In a 64 kg self-driving robot, four posts hold the deck parallel to the bottom plate, with 142 mm between the plate's top and the deck's underside. The wheels' four guide rods, also 142 mm long, are screwed between the same two plates. Each plate has a 6.6 mm hole on the post's axis for an M6 x 16 screw, which passes through 5 mm of steel below and 4 mm above, and the fitter must be able to keep the post from turning while tightening. A hard sideways push at the robot's top puts up to 400 N along one post, in either direction, and 25 N across it; the air carries some disinfectant mist, and 1,200 posts are needed a year.

The post is a spacer with a thread at each end, so bar that already has flats does most of the work. I take aluminium hexagon, 16 mm across flats, saw it, then face it to 142 mm and tap it M6. A spanner holds it at any height.

Strength does not set the size. At the countersunk end about 185 mm² is left, and 400 N gives 2.2 MPa. The 25 N across bends the post, which is clamped at both ends: 25 x 71 = 1,775 N mm on a section modulus of about 415 mm³ adds 4.3 MPa. The sum, 6.5 MPa, is little for aluminium bar. The 16 mm leaves 5 mm of metal between thread and flat, and a broad face against each plate.

The screws enter 11 mm below and 12 mm above. Threads 14 mm deep keep them from bottoming before they clamp. Both ends are alike, so the post cannot be fitted upside down. Facing matters more than sawing: the four posts must match one another for the deck to lie parallel, and match the four guide rods too, or the screws pull the plates out of flat. I face the posts to one stop, at 142 ± 0.05 mm, and the rods need the same tolerance, so that no two of the eight differ by more than 0.1 mm.

The part in CadQuery (millimetres):

```python
"""Base post."""

import cadquery as cq

WALL = 3
PLATE_Z = 68
PLATE_T = 5
PLATE_TOP = PLATE_Z + PLATE_T
DECK_Z = 215
DECK_T = 4
DECK_TOP = DECK_Z + DECK_T
POST_AF, POST_THREAD = 16, 14
SHELF_Z = 260
SHELF_T = 3
SHELF_TOP = SHELF_Z + SHELF_T
CONE_Z1 = 425
NECK_PLATE_T = 5
NECK_PLATE_TOP = CONE_Z1 - WALL
FOOT_Z = 487
FOOT_T = 5
FOOT_TOP = FOOT_Z + FOOT_T
PLINTH_Z1 = 597
PLINTH_PLATE_T = 6
PLINTH_PLATE_Z = PLINTH_Z1 - WALL - PLINTH_PLATE_T
POSTS = {"Base post": (PLATE_TOP, DECK_Z), "Slot post": (DECK_TOP, SHELF_Z), "Column": (SHELF_TOP, NECK_PLATE_TOP - NECK_PLATE_T),
         "Neck post": (NECK_PLATE_TOP, FOOT_Z), "Plinth post": (FOOT_TOP, PLINTH_PLATE_Z)}


def make_post(name):
    """Hexagon bar, tapped M6 at both ends."""
    length = POSTS[name][1] - POSTS[name][0]
    return (
        cq.Workplane("XY")
        .polygon(6, POST_AF, circumscribed=True)
        .extrude(length)
        .faces(">Z").workplane()
        .cskHole(6, 6.8, 90, depth=POST_THREAD)
        .faces("<Z").workplane()
        .cskHole(6, 6.8, 90, depth=POST_THREAD)
        .rotate((0, 0, 0), (0, 0, 1), 30)
    )


result = make_post("Base post")
```
